Where the piston rod of a clamp leaves its cylinder, something must guide it, seal it and close the bore. Heights count from the joint between housing (above) and barrel (below).

- Rod 14 mm; bronze bush 14 x 20 x 10; lip seal 14 x 18 x 2.8.
- Housing: a recess 24.1 mm wide and 8 deep.
- Barrel: a recess 44.2 mm across and 2 deep, then the 40 mm bore. An O-ring 36.5 x 2 seals there.
- Air enters the bore through a 3.3 mm hole centred 8.5 mm below the joint and must not be blocked.
- The piston stops 11 mm below the joint.
- 6 bar; the housing and barrel are screwed together round this piece.
- 200 a year.

Everything here is concentric with the rod, so I turn it from 6061 bar. A flange of 44 x 2 mm lies in the barrel's recess and is trapped under the housing, which saves screws. A boss 24 mm across and 5 high centres it in the housing above.

From the top I bore the 20 mm seat for the bush, 10 mm deep, then the 18 mm seat for the lip seal, down to a shoulder. The seal goes in first and the bush keeps it there. Outside, the O-ring's groove runs from 3.7 to 6.2 mm below the joint, above the air hole. From 7.1 mm down the nose is only 34 mm across, so air from the hole spreads round it. It ends at 10 mm, 1 mm short of the piston.

CAD program (build123d, mm):

```python
"""Gland."""

import math
from build123d import *

LEAD = 0.5  # lead-in chamfer of bores and spigots
DOWN = (0, 0, -1)
BORE = 40
ROD_D = 14
ROD_BUSH, ROD_SEAL = (20, 10), (18, 3.2)  # the seats of the rod's bush and lip seal
GLAND_BOSS = (24, 5)
GLAND_FLANGE = (44, 2)
GLAND_L = 10
SPIGOT_SEAL, GLAND_SEAL = (36.7, 2.5), 3.7  # root and width of the groove for an O-ring 36.5 x 2, and how deep the gland's lies


def outline(points, plane=Plane.XY):
    """A polygon; a third number rounds that corner."""
    with BuildSketch(plane) as sketch:
        Polygon(*[p[:2] for p in points], align=None)
        for p in points:
            if len(p) == 3:
                fillet(sketch.vertices().sort_by_distance((p[0], p[1], 0))[0], p[2])
    return sketch.sketch


def turned(points, mode=Mode.ADD):
    revolve(outline(points, Plane.XZ), Axis.Z, mode=mode)


def aim(point, way, x=None):
    """The place at a point whose z runs along a way."""
    return Plane(point, x_dir=x, z_dir=way).location


def holes(points, way, *steps, point=False, lead=0):
    """Holes into the piece along a way: steps of (diameter, depth); point leaves the drill's cone."""
    top, profile = 0, [(0, 0)]
    for d, depth in steps:
        profile += [(d / 2 + lead, 0), (d / 2, lead)] if lead and not top else [(d / 2, top)]
        profile.append((d / 2, depth))
        top = depth
    profile.append((0, top + point * steps[-1][0] / 2 / math.tan(math.radians(59))))
    drill = Solid.revolve(outline(profile, Plane.XZ).face(), 360, Axis.Z)
    with Locations(*[aim(p, way) for p in points]):
        add(drill, mode=Mode.SUBTRACT)


def rod_guide(point, depth):
    """Down from a point: the seats of the rod's bush and lip seal, and the shoulder under them."""
    holes([point], DOWN, ROD_BUSH, (ROD_SEAL[0], ROD_BUSH[1] + ROD_SEAL[1]), (ROD_D + 0.5, depth), lead=LEAD)


(boss, high), (flange, thick), r = GLAND_BOSS, GLAND_FLANGE, BORE / 2 - 0.04
root, low = SPIGOT_SEAL[0] / 2, -GLAND_SEAL - SPIGOT_SEAL[1]
with BuildPart() as gland:
    turned([(0, high), (boss / 2 - LEAD, high), (boss / 2, high - LEAD), (boss / 2, 0), (flange / 2, 0), (flange / 2, -thick), (r, -thick), (r, -GLAND_SEAL), (root, -GLAND_SEAL), (root, low),
            (r, low), (r, low - 0.6), (r - 0.3, low - 0.9), (17, low - 0.9), (17, -GLAND_L), (0, -GLAND_L)])
    rod_guide((0, 0, high), high + GLAND_L)

result = gland.part
```
